This pinion drives the output wheel of a steering servo and carries 1.1 N m when the servo stalls, in either direction, at up to 500 rpm otherwise. It turns on a fixed, hardened 2.5 mm pin between a bronze washer at z = 0 and a bronze flange at z 6.4 mm. The output wheel has 34 teeth of module 0.5 (profile shift −0.4), fills z 0 to 4, and stands 11.25 mm away; a steel wheel 14.5 mm across and 1.9 mm thick, from z 4.3 to 6.2, shares the pinion's axis and has to drive it. The gearbox is greased and closed, and the yearly need is 5,000.

Centre distance and module give 45 teeth together, so 11 fall to the pinion. With so few, a shift under about 0.36 would undercut the roots; +0.4 avoids that and balances the wheel.

Stall puts 1.1 / 0.00275 = 400 N on 4 mm of tooth. Over width times module that is 200 MPa, and the tooth's form raises it three to four times at the root. This calls for case-hardened 16MnCr5.

A hob couldn't pass the 14.5 mm wheel, so the pinion is hobbed on its own. Over its top 2 mm the teeth are only 5.8 mm across, and are ground there after hardening, to be pressed into a toothed hole in the wheel.

The length of 6.3 mm leaves 0.1 mm of end play. It also stands 0.1 mm proud of the wheel, so the pinion's hard end takes the thrust. The bore is reamed to 2.53 mm, because pressing the wheel on closes it slightly, and 1.06 mm of steel remains under the teeth.

The part in CadQuery (millimetres):

```python
"""Third pinion."""

import math
import cadquery as cq

EDGE = 0.2
THIRD_PINION = (0.5, 11, 0.4, 0.01)
PRESSURE_ANGLE = 20
THIRD_BORE = 2.53
STUB_LEAD = 0.1
THIRD_L = 6.3
THIRD_STUB_D = 5.8
THIRD_STUB_L = 2


def polar(r, degrees):
    return (r * math.cos(math.radians(degrees)), r * math.sin(math.radians(degrees)))


def tip_d(gear):
    module, teeth, shift, _ = gear
    return module * (teeth + 2 + 2 * shift)


def root_d(gear):
    module, teeth, shift, _ = gear
    return module * (teeth - 2.5 + 2 * shift)


def base_d(gear):
    return gear[0] * gear[1] * math.cos(math.radians(PRESSURE_ANGLE))


def half_tooth(gear, r):
    """Half the angle that an involute tooth spans at radius r."""
    module, teeth, shift, thinning = gear
    pressure, roll = math.radians(PRESSURE_ANGLE), math.acos(min(base_d(gear) / 2 / r, 1))
    thickness = module * (math.pi / 2 + 2 * shift * math.tan(pressure)) - thinning
    return math.degrees(thickness / (module * teeth) + math.tan(pressure) - pressure - math.tan(roll) + roll)


def gear_outline(gear):
    """A spur gear with a tooth on +x."""
    pitch, root, tip = 360 / gear[1], root_d(gear) / 2, tip_d(gear) / 2
    start = max(base_d(gear) / 2, root)
    middle = (start + tip) / 2
    low, mid, high = [half_tooth(gear, r) for r in (start, middle, tip)]
    outline = cq.Workplane("XY").moveTo(*polar(root, -low))
    for k in range(gear[1]):
        a = k * pitch
        if start > root:
            outline = outline.lineTo(*polar(start, a - low))
        outline = (
            outline.threePointArc(polar(middle, a - mid), polar(tip, a - high))
            .threePointArc(polar(tip, a), polar(tip, a + high))
            .threePointArc(polar(middle, a + mid), polar(start, a + low))
        )
        if start > root:
            outline = outline.lineTo(*polar(root, a + low))
        outline = outline.threePointArc(polar(root, a + pitch / 2), polar(root, a + pitch - low))
    return outline.close()


# Where a pinion's teeth are turned down, it is pressed into its wheel.
blank = (
    cq.Workplane("XY")
    .circle((tip_d(THIRD_PINION) + 1) / 2)
    .extrude(THIRD_L - THIRD_STUB_L)
    .faces(">Z")
    .workplane()
    .circle(THIRD_STUB_D / 2)
    .extrude(THIRD_STUB_L)
    .faces(">Z")
    .edges()
    .chamfer(STUB_LEAD)
    .faces(">Z")
    .workplane()
    .hole(THIRD_BORE)
    .edges("%CIRCLE")
    .edges(cq.selectors.RadiusNthSelector(0))
    .chamfer(EDGE / 2)
)

result = gear_outline(THIRD_PINION).extrude(THIRD_L).intersect(blank)
```
